Through this signal contact, a van senses that a charging connector is plugged in.
- It meets a sprung socket: 3 mm diameter, tip 28.5 mm ahead of the floor that holds the pin against pulling out. It must enter without catching.
- It passes that floor through a 3.2 mm hole and an O-ring of 3 mm bore and 1 mm cord. The O-ring's chamber opens to 5 mm at the floor.
- Behind the floor, the pocket is 6 mm across. An insulating sleeve closes it 2.25 mm back, with a bore of 3.2 mm widening to 3.5.
- A 0.5 mm² stranded wire is crimped on inside that sleeve, which ends 15.5 mm behind the floor. An inspector must see the strands.
- Current about 20 mA. In the worst case the whole plugging force of 100 N lands here, either way.
- 20,000 a year, outdoors.

At 20 mA heating is no issue; contact quality and the crimp decide. The pin is turned in brass C260, which takes a crimp without splitting, and silver plated so that a weak signal passes reliably.

The 3 mm shaft ends in a nose of 1.2 mm radius that opens the socket. The collar is 5.6 mm across and 2 mm thick. Pulled forwards, it bears only outside the O-ring's 5 mm chamber, on 5 mm²: 100 N gives 20 MPa on the floor. Pushed back, it has about three times that area.

The tail is 2.6 mm across, to pass the sleeve's narrow end, and 12 mm long. A 1.2 mm bore, 6 mm deep, receives the strands. A 1 mm cross hole, 4.5 mm from the tail's end, shows whether they have gone in.

The model, in CadQuery:

```python
"""Proximity pin."""

import cadquery as cq

PILOT_PIN = 3
PIN_TIP_Z = -4
SEAT_Z = -32.5
COLLAR_T = 2
TAIL_L = 12
PILOT_COLLAR, PILOT_TAIL, PILOT_CUP, PILOT_CUP_L = 5.6, 2.6, 1.2, 6
SIGHT_D, SIGHT_UP, EDGE = 1, 1.5, 0.2
PIN_L = PIN_TIP_Z - SEAT_Z
PILOT_NOSE = 1.2


def pin(length, nose, d, collar, tail, cup, cup_l):
    """Shaft, collar and crimp barrel with its sight hole; z = 0 is the collar's front."""
    end = -COLLAR_T - TAIL_L
    body = (
        cq.Workplane("XZ")
        .moveTo(0, length)
        .lineTo(d / 2 - nose, length)
        .tangentArcPoint((d / 2, length - nose), relative=False)
        .lineTo(d / 2, 0)
        .lineTo(collar / 2, 0)
        .lineTo(collar / 2, -COLLAR_T)
        .lineTo(tail / 2, -COLLAR_T)
        .lineTo(tail / 2, end + EDGE)
        .lineTo(tail / 2 - EDGE, end)
        .lineTo(cup / 2, end)
        .lineTo(cup / 2, end + cup_l)
        .lineTo(0, end + cup_l + 0.3 * cup)
        .close()
        .revolve(360, (0, 0, 0), (0, 1, 0))
    )
    sight = (
        cq.Workplane("YZ", origin=(0, 0, end + cup_l - SIGHT_UP))
        .circle(SIGHT_D / 2)
        .extrude(tail)
    )
    return body.cut(sight)


PILOT_SIZES = (PILOT_PIN, PILOT_COLLAR, PILOT_TAIL, PILOT_CUP, PILOT_CUP_L)

result = pin(PIN_L, PILOT_NOSE, *PILOT_SIZES)
```
